This cover closes a robot's back over its circuit board and takes the floor in a backward fall. Datum: midway between the hips, x forward, y left, z up, in mm.

- Chest: two M2.5 nuts in its rear face x = -58, at y = ±40, z = 121.
- Board carrier: underside z = 99, two M2.5 nuts at x = -77.5, y = ±38. Its rear edge, x = -82, is straight over 81 and 1.5 thick.
- Circuit board: z = 105, back to x = -80. Supply jack at y = 20 and switch at y = 7 face rearward. The battery plug is reached from below, through an opening in the carrier, 9.5 along x and 17 along y, centred on x = -72, y = -18.
- Button board: underside z = 133.4, 1.6 thick, two tapping screws at x = -61, y = ±21. Three 9 mm buttons at x = -61, 11.5 apart, rise to z = 148.
- Speaker, 20 mm, at y = -22, z = 120.
- 300 N forward on the lower rear edge.
- Room: x above -90, z from 80 to 146.
- Five a year, with cooling air.

One shell has to hold posts, ears, openings and a strong edge. At five a year that is a printed part, in ABS with 3 mm walls.

The fall decides the lower half. The back wall's inner face lies at x = -82 mm, right against the carrier's rear edge. The 300 N passes into that edge at about 300 / (81 × 1.5) = 2.5 MPa. Below it, a solid beam 7 mm deep and 8 mm high runs along the heel and spreads a blow on one spot. Two screws from below tie it to the carrier.

Ahead of the beam, a mouth 64 mm wide lets in the battery plug and cooling air. Each side wall has two windows.

At the chest, two 5 mm ears take the screws. Holes of 5.2 mm in the back wall let screw and driver through. Two posts hang from the roof for the button board, and the buttons come up through 9.6 mm holes. Jack and switch share one opening; the speaker has four slots.

The part in FreeCAD (millimetres):

```python
"""Rear box. Its origin is the datum midway between the hips: x forward, y left, z up."""

import math

import FreeCAD as App
import Part
from FreeCAD import Vector

CLEAR25 = 2.7
TAPPING_PILOT = 1.7
CHEST_REAR = -58
REAR_TAB = (114, 128)
BOX_SCREW_Y = 40
TAB_RIM = 5
STANDOFF, FR4 = 6, 1.6
CARRIER_Z = 99
BOARD_Z = CARRIER_Z + STANDOFF
BOX_BACK, BOX_HALF, BOX_TOP, BOX_HEEL, BOX_BOTTOM, BOX_WALL, BOX_EAR = -85, 46, 144, 91, 85, 3, 5
BOX_WINDOW, BOX_WINDOWS = (-73, -63), [(114, 134), (94, 108)]
BOX_BEAM, BOX_MOUTH, BOX_FOOT, BOX_FOOT_T = 7, 32, (-77.5, 38), 4  # a beam along the heel, screwed under the carrier's tail
JACK_Y, SWITCH_Y = 20, 7
BUTTON_X = -61
BUTTON_PITCH = 11.5
BUTTON_D = 9
PANEL_X = -56
PANEL_Z = 133.4
PANEL_HOLES = [(-5, -21), (-5, 21)]
SPEAKER_AT = (-22, 120)


def outline(points, r=0, rounded=None):
    """A closed outline, with the square corners of those indices (or all) rounded."""
    if not r:
        return Part.Face(Part.makePolygon([*points, points[0]]))
    corners = []
    for k, p in enumerate(points):
        if rounded is None or k in rounded:
            u = (points[k - 1] - p).normalize()
            v = (points[(k + 1) % len(points)] - p).normalize()
            corners.append((p + u * r, p + (u + v) * (r * (1 - math.sqrt(0.5))), p + v * r))
        else:
            corners.append((p,))
    edges = []
    for k, corner in enumerate(corners):
        edges.append(Part.LineSegment(corners[k - 1][-1], corner[0]).toShape())
        if len(corner) == 3:
            edges.append(Part.Arc(*corner).toShape())
    return Part.Face(Part.Wire(edges))


def pane(x0, x1, y0, y1):
    """A rectangle; its corners count from (x0, y0) toward x1."""
    return [(x0, y0), (x1, y0), (x1, y1), (x0, y1)]


def upright(points, half, r=0):
    """A prism drawn in x and z, from -half to half in y."""
    return outline([Vector(x, -half, z) for x, z in points], r).extrude(Vector(0, 2 * half, 0))


def slot(y, z, length, width):
    """An upright slot through the back wall, centred at y and z."""
    r, h = width / 2, (length - width) / 2
    a, b = Vector(BOX_BACK, y + r, z - h), Vector(BOX_BACK, y + r, z + h)
    c, d = Vector(BOX_BACK, y - r, z + h), Vector(BOX_BACK, y - r, z - h)
    wire = Part.Wire([
        Part.LineSegment(a, b).toShape(),
        Part.Arc(b, Vector(BOX_BACK, y, z + h + r), c).toShape(),
        Part.LineSegment(c, d).toShape(),
        Part.Arc(d, Vector(BOX_BACK, y, z - h - r), a).toShape(),
    ])
    return Part.Face(wire).extrude(Vector(BOX_WALL, 0, 0))


ear_z, inner = sum(REAR_TAB) / 2, BOX_HALF - BOX_WALL
profile = [(CHEST_REAR, BOX_BOTTOM), (-66, BOX_BOTTOM), (-74, BOX_HEEL), (BOX_BACK, BOX_HEEL), (BOX_BACK, 132), (-68, BOX_TOP), (CHEST_REAR, BOX_TOP)]
box = upright(profile, BOX_HALF)
opening = max(box.Faces, key=lambda f: f.CenterOfMass.x)
box = box.makeThickness([opening], -BOX_WALL, 1e-4, True, False, 0, 2)

lip = Part.makeBox(-54 - CHEST_REAR, 52, BOX_WALL, Vector(CHEST_REAR, -26, BOX_TOP - BOX_WALL))
beam = upright([(BOX_BACK, BOX_HEEL), (-74, BOX_HEEL), (BOX_WINDOW[0], BOX_HEEL + 1), (BOX_WINDOW[0], CARRIER_Z - 1), (-74, CARRIER_Z), (BOX_BACK, CARRIER_Z)], inner)
box = box.fuse(lip).removeSplitter()
box = box.fuse(beam).removeSplitter()

for low, high in BOX_WINDOWS:
    box = box.cut(upright(pane(*BOX_WINDOW, low, high), BOX_HALF, 2))

mouth = outline([Vector(x, y, BOX_BOTTOM) for x, y in pane(BOX_BACK + BOX_BEAM, CHEST_REAR, -BOX_MOUTH, BOX_MOUTH)], 3, (0, 3))
box = box.cut(mouth.extrude(Vector(0, 0, CARRIER_Z - BOX_BOTTOM)))  # battery plug and cooling air

for s in (-1, 1):
    foot = Vector(BOX_FOOT[0], s * BOX_FOOT[1], BOX_HEEL)
    box = box.cut(Part.makeCylinder(CLEAR25 / 2, CARRIER_Z - BOX_HEEL, foot))
    box = box.cut(Part.makeCylinder(2.6, CARRIER_Z - BOX_FOOT_T - BOX_HEEL, foot))

ear_y = BOX_SCREW_Y - TAB_RIM
for s in (-1, 1):
    corner = Vector(CHEST_REAR - BOX_EAR, ear_y if s > 0 else -inner, REAR_TAB[0])
    box = box.fuse(Part.makeBox(BOX_EAR, inner - ear_y, REAR_TAB[1] - REAR_TAB[0], corner))
box = box.removeSplitter()
for s in (-1, 1):
    y = s * BOX_SCREW_Y
    box = box.cut(Part.makeCylinder(CLEAR25 / 2, BOX_EAR, Vector(CHEST_REAR - BOX_EAR, y, ear_z), Vector(1, 0, 0)))
    box = box.cut(Part.makeCylinder(5.2 / 2, BOX_WALL, Vector(BOX_BACK, y, ear_z), Vector(1, 0, 0)))

posts = [Vector(PANEL_X + x, y, PANEL_Z + FR4) for x, y in PANEL_HOLES]
for post in posts:
    box = box.fuse(Part.makeCylinder(6 / 2, BOX_TOP - PANEL_Z - FR4, post))
box = box.removeSplitter()
for post in posts:
    box = box.cut(Part.makeCylinder(TAPPING_PILOT / 2, 7, post))

for k in (-1, 0, 1):
    box = box.cut(Part.makeCylinder((BUTTON_D + 0.6) / 2, BOX_WALL, Vector(BUTTON_X, k * BUTTON_PITCH, BOX_TOP - BOX_WALL)))

# supply jack, main switch and speaker grille
panel = outline([Vector(BOX_BACK, y, z) for y, z in pane(SWITCH_Y - 7, JACK_Y + 7, BOARD_Z, BOARD_Z + 15)], 2)
box = box.cut(panel.extrude(Vector(BOX_WALL, 0, 0)))
for dy in (-6, -2, 2, 6):
    box = box.cut(slot(SPEAKER_AT[0] + dy, SPEAKER_AT[1], 10, 2))

result = box.removeSplitter()
Part.show(result)
```
